Low on the palm of a string-driven hand, one guide has to gather the finger strings before they slant off to the motor. We need 30 a year.

Datum: the index string's line, x toward the little finger, y up. The index string passes at x 0 and the middle finger's at x 10.5, give or take 1 mm, both running up and down. They arrive from guides ending at (3, 24) and (19, 27), and leave for a motor arm near (-45, -61). Learners will later add strings for other fingers, anywhere from x 35 to 59.

The palm is flat polypropylene and free from x -20 to 67 and y -9 to 20. The lines are 1 mm thick. They may pull 38 N together when the motor stalls, partly sideways.

Rather than one tube per string, I want a row of them, so that later strings find a place without new parts. Twin-wall polypropylene sheet cut across its flutes gives exactly that, and it welds to the palm.

The blank is 3 mm thick and about 70 mm long, routed with the flutes running up and down. It has eighteen whole flutes at 3.5 mm pitch, from x 0 to 59.5. The index string takes the first. The middle one takes the fourth, three pitches on at 10.5 mm, so the two cannot rub on each other inside the guide. Each flute is 3.18 mm wide and 2.36 mm high, free for a 1 mm line.

The strip is 11 mm high at the index end and 15 mm at the other, with slightly slanting edges. That gives the two strings 11 to 12 mm of guidance before they turn toward the motor. The sideways pull bears on thin ribs, so wear there is to be tested.

The part in CadQuery (millimetres):

```python
"""Cross strip."""

import math
import cadquery as cq

SHEET = 3
WALL = 0.32
PITCH = 3.5  # from rib to rib
FLUTE_W = PITCH - WALL
CROSS_STRIP = [(-5, -7), (65, -4), (64, 11), (-6, 4)]  # about the middle of the index string's flute
rib = PITCH / 2

blank = cq.Workplane("XY").polyline(CROSS_STRIP).close().extrude(-SHEET)
box = blank.val().BoundingBox()
flutes = range(math.floor((box.xmin - rib) / PITCH), math.ceil((box.xmax - rib) / PITCH))
cutters = (
    cq.Workplane("XY", origin=(0, 0, WALL - SHEET))
    .pushPoints([(rib + (k + 0.5) * PITCH, box.center.y) for k in flutes])
    .rect(FLUTE_W, box.ylen + 2)
    .extrude(SHEET - 2 * WALL)
)

result = blank.cut(cutters)
```
